Wanted: the second reduction wheel of a micro servo, sharing its axis with a brass pinion that it drives. The datum is the wheel's underside, z up.

It is driven by a 10-tooth pinion, module 0.25, 20°, shift 0.5, tip 3.21 mm, centre 6.0 mm away, z -0.25 to 1.37. The ratio is 38 to 10. The brass pinion has a knurled shank, 1.94 mm across and 1.12 mm long, and its teeth press down on the wheel's top.

Above, another wheel turns at z 1.45. Below, the first gear's rim passes at z -0.25, and a fixed pad of 2 mm radius waits at z -0.08. The pad takes a 30 N push through this wheel.

Torque reaches 22.5 mN m, 5 N on a tooth. Models live in damp sheds, and the centre distance can't grow. Make it for 500,000 a year.

Damp decides the material. PA6 takes up water and swells, which would close a mesh with only 0.05 mm of backlash. Acetal hardly changes, slides well on the pad, and can be injection moulded at this volume.

The wheel has 38 teeth of module 0.25, 9.8 mm over the tips. Its 1.2 mm face leaves 0.25 mm to the wheel above. The 1.9 mm bore grips the knurled shank by 0.04 mm, with a lead-in at the top where the shank enters. Teeth and bore are formed in one mould half, so they run true.

Three gates feed the wheel from below, where the first gear passes at 0.25 mm. Each gate sits in a pocket 0.3 mm deep, which hides a stub of up to 0.3 mm. The pockets lie on a 2.9 mm radius and start at 2.15 mm, outside the pad, which therefore meets a plain flat face.

The model, in CadQuery:

```python
"""Second wheel."""

import math
import cadquery as cq

SMALL_LEAD_IN = 0.15
CENTRES = 6
STAGE_2 = (0.25, 10, 38, CENTRES)
PRESSURE_ANGLE, SHIFT = 20, 0.5  # the pinions' profile shift; each wheel's follows from its centres
TIP_CLEARANCE = 0.2
MOULDED_BACKLASH = 0.05
GEAR_2_FACE = 1.2
SHANK_BORE = 1.9  # for the brass pinion's knurled shank
GATES = 3
GATE_POCKET_D = 1.5
GATE_POCKET = 0.3
GATE_2_R = 2.9  # the gates are sunk, outside the thrust pad


def polar(radius, angle):
    return radius * math.cos(angle), radius * math.sin(angle)


def wheel_tip(stage):
    module, teeth, _, centres = stage
    return round(2 * centres - module * (teeth + 2 * (SHIFT - 1.25 + TIP_CLEARANCE)), 2)


def wheel_shift(stage):
    module, pinion, wheel, centres = stage
    pressure = math.radians(PRESSURE_ANGLE)
    working = math.acos(module * (pinion + wheel) / 2 * math.cos(pressure) / centres)
    return round((math.tan(working) - working - math.tan(pressure) + pressure) * (pinion + wheel) / (2 * math.tan(pressure)) - SHIFT, 2)


def gear_outline(module, teeth, shift, tip_d, backlash=0):
    """Involute teeth with round roots; the first tooth points along +x."""
    pressure = math.radians(PRESSURE_ANGLE)
    pitch_r, tip_r = module * teeth / 2, tip_d / 2
    base_r, root_r = pitch_r * math.cos(pressure), pitch_r - module * (1.25 - shift)
    thickness = module * (math.pi / 2 + 2 * shift * math.tan(pressure)) - backlash

    def half_angle(radius):
        roll = math.acos(min(base_r / radius, 1))
        return thickness / (2 * pitch_r) + math.tan(pressure) - pressure - math.tan(roll) + roll

    foot_r = root_r + module * (0.25 if teeth < 17 else 0.5)
    radii = [foot_r + (tip_r - foot_r) * k / 4 for k in range(5)]
    pitch = 2 * math.pi / teeth
    outline = cq.Workplane("XY").moveTo(*polar(foot_r, -half_angle(foot_r)))
    for k in range(teeth):
        middle = k * pitch
        rising = [polar(r, middle - half_angle(r)) for r in radii]
        falling = [polar(r, middle + half_angle(r)) for r in reversed(radii)]
        outline = (
            outline.spline(rising[1:], includeCurrent=True)
            .threePointArc(polar(tip_r, middle), falling[0])
            .spline(falling[1:], includeCurrent=True)
            .threePointArc(polar(root_r, middle + pitch / 2), polar(foot_r, middle + pitch - half_angle(foot_r)))
        )
    return outline.close()


def wheel_outline(stage, backlash=MOULDED_BACKLASH):
    return gear_outline(stage[0], stage[2], wheel_shift(stage), wheel_tip(stage), backlash=backlash)


def gate_pockets(radius):
    """Pockets in a wheel's underside for the vestiges of its gates."""
    pocket = cq.Solid.makeCone(GATE_POCKET_D / 2, GATE_POCKET_D / 2 - GATE_POCKET / 2, GATE_POCKET)
    return cq.Workplane("XY").polarArray(radius, 0, 360, GATES).eachpoint(pocket)


wheel = (
    wheel_outline(STAGE_2)
    .extrude(GEAR_2_FACE)
    .copyWorkplane(cq.Workplane("XY", origin=(0, 0, GEAR_2_FACE)))
    .cskHole(SHANK_BORE, SHANK_BORE + 2 * SMALL_LEAD_IN, 90)
    .cut(gate_pockets(GATE_2_R))
)

result = wheel
```
